A toy quadcopter's propeller is driven through this shaft at up to 6,800 rpm, with 5 mN m running, 8 mN m at peak and 0.43 N of lift pulling upward. Taking the underside of the gear wheel's hub as zero, the hub is 3.4 mm high with a 1.99 mm bore, two bronze bushes of 2.00 mm bore lie at 3.65 to 6.15 mm and 17.35 to 19.85 mm, and a plastic hub adapter starts at 19.85 mm with a blind seat 1.74 mm across and 7.65 mm deep. The wheel goes on first, the shaft then passes up through the bushes, and the adapter is pressed on last; 400,000 are needed a year for outdoor use.

At 400,000 a year, a stepped pin with a head is best headed from wire, here stainless steel 304 against damp.

The 3.2 mm head sits under the wheel's hub, so lift goes through the head into the hub and on to the lower bush, and doesn't rely on the wheel's press fit. The wheel's seat is 2.02 mm, 0.03 mm over its bore, with a fine knurl for the torque. Next comes a ground journal of 1.97 mm, which leaves 0.03 mm of running clearance and also passes through the wheel's bore at assembly.

From 19.35 mm up the shaft is 1.8 mm, again knurled: 0.06 mm over the adapter's bore, yet small enough to pass the bushes. It ends at 27.5 mm and bottoms in the adapter, which leaves 0.25 mm of end float. Torsion is low: 16 × 8 / (π × 1.8³) = 7 MPa.

CAD program (OpenSCAD, mm):

```openscad
// Rotor shaft. Headed under the wheel, ground between wheel and adapter, and knurled where they are pressed on; the knurls are drawn smooth

$fn = 96;

carrier_z = 29.5;
tube_top = 45.5;
bush_proud = 0.1;
shaft_d = 1.97;
shaft_l = 27.5;
shaft_head_d = 3.2;
shaft_head_h = 0.7;
wheel_seat_d = 2.02;  // a fine straight knurl stands 0.03 proud on both; the end's knurl passes the bushes
shaft_end_d = 1.8;
end_float = 0.25;  // what is left when the shaft bottoms in the hub adapter; damp takes up 0.1
wheel_hub_l = 3.4;
wheel_z = carrier_z - bush_proud - end_float - wheel_hub_l;
adapter_z = tube_top + bush_proud;
wheel_seat_l = wheel_hub_l - 0.2;
journal_end = adapter_z - wheel_z - 0.5;

// Radius and height along the shaft, from the middle of its head to its end.
module shaft_profile(journal_d) {
    head = shaft_head_d / 2;
    wheel = wheel_seat_d / 2;
    journal = journal_d / 2;
    end = shaft_end_d / 2;

    polygon([
        [0, -shaft_head_h],
        [head - 0.2, -shaft_head_h],
        [head, 0.2 - shaft_head_h],
        [head, 0],
        [wheel, 0],
        [wheel, wheel_seat_l],
        [journal, wheel_seat_l],
        [journal, journal_end - 0.3],
        [end, journal_end],
        [end, shaft_l - 0.4],
        [end - 0.15, shaft_l],
        [0, shaft_l]
    ]);
}

module shaft() {
    rotate_extrude()
        shaft_profile(shaft_d);
}

shaft();
```
